Between a pressure washer's trigger gun and its nozzle runs the wand. Measure x along it from the gun's front face.

- Gun: Rp1/4 socket, 12 mm deep.
- Nozzle coupler: Rp1/4 socket, 12 mm deep, its face at x = 780. The nozzle's tip is at x = 856.
- A moulded grip surrounds the wand from x = 8 to 311, and a side handle clamps on at x = 343. Both are made for 13.5 mm.

Inside is water with detergent, at 138 bar and up to 90 °C. The user holds gun and side handle, and may push the nozzle's tip sideways with 50 N. The wand gets dropped on wet floors and should not rust. Allow 8 mm of screwing-in at each end. 2,000 a year.

The 13.5 mm diameter is that of standard 1/4 pipe, so R1/4 threads can be cut straight into it and no end fittings are needed. The wand is stainless 304 pipe with a 2.3 mm wall, sawn to 796 mm: 780 mm between the faces and 8 mm into each socket.

Both ends are alike. They are turned to a 1:16 taper, chamfered and threaded, and sealant closes the joint. Afterwards the wand is passivated.

Pressure is not the hard case: 13.8 × 8.9/(2 × 2.3) = 27 MPa in the plain pipe, and about 57 MPa under the thread at the tip. Bending decides the wall. With 50 N at the nozzle's tip, 513 mm beyond the side handle, the moment is 26 N·m; over 196 mm³ that makes 131 MPa, against a yield of about 170 at 90 °C (205 cold).

The model, in FreeCAD:

```python
"""Wand. z runs from its end in the gun's socket toward the nozzle: z = x + 8."""

import FreeCAD as App
import Part
from FreeCAD import Vector

R14 = (13.16, 1.337)
WAND_D = 13.5
WAND_WALL = 2.3
WAND_L = 798
WAND_IN = -2
GAUGE_L = 6
TAPER = 16


def turned(profile):
    """A closed outline of (diameter, z), revolved about z."""
    points = [Vector(d / 2, 0, z) for d, z in profile]
    outline = Part.makePolygon(points + points[:1])
    return Part.Face(outline).revolve(Vector(0, 0, 0), Vector(0, 0, 1), 360)


WAND_TIP = R14[0] - GAUGE_L / TAPER
WAND_END = [(WAND_TIP - 1.8, 0), (WAND_TIP + 1 / TAPER, 1), (WAND_D, (WAND_D - WAND_TIP) * TAPER)]  # chamfer and cone

bore, length = WAND_D - 2 * WAND_WALL, WAND_L + WAND_IN
wand = turned([(bore, 0), *WAND_END, *[(d, length - z) for d, z in WAND_END[::-1]], (bore, length)])

result = wand
Part.show(result)
```
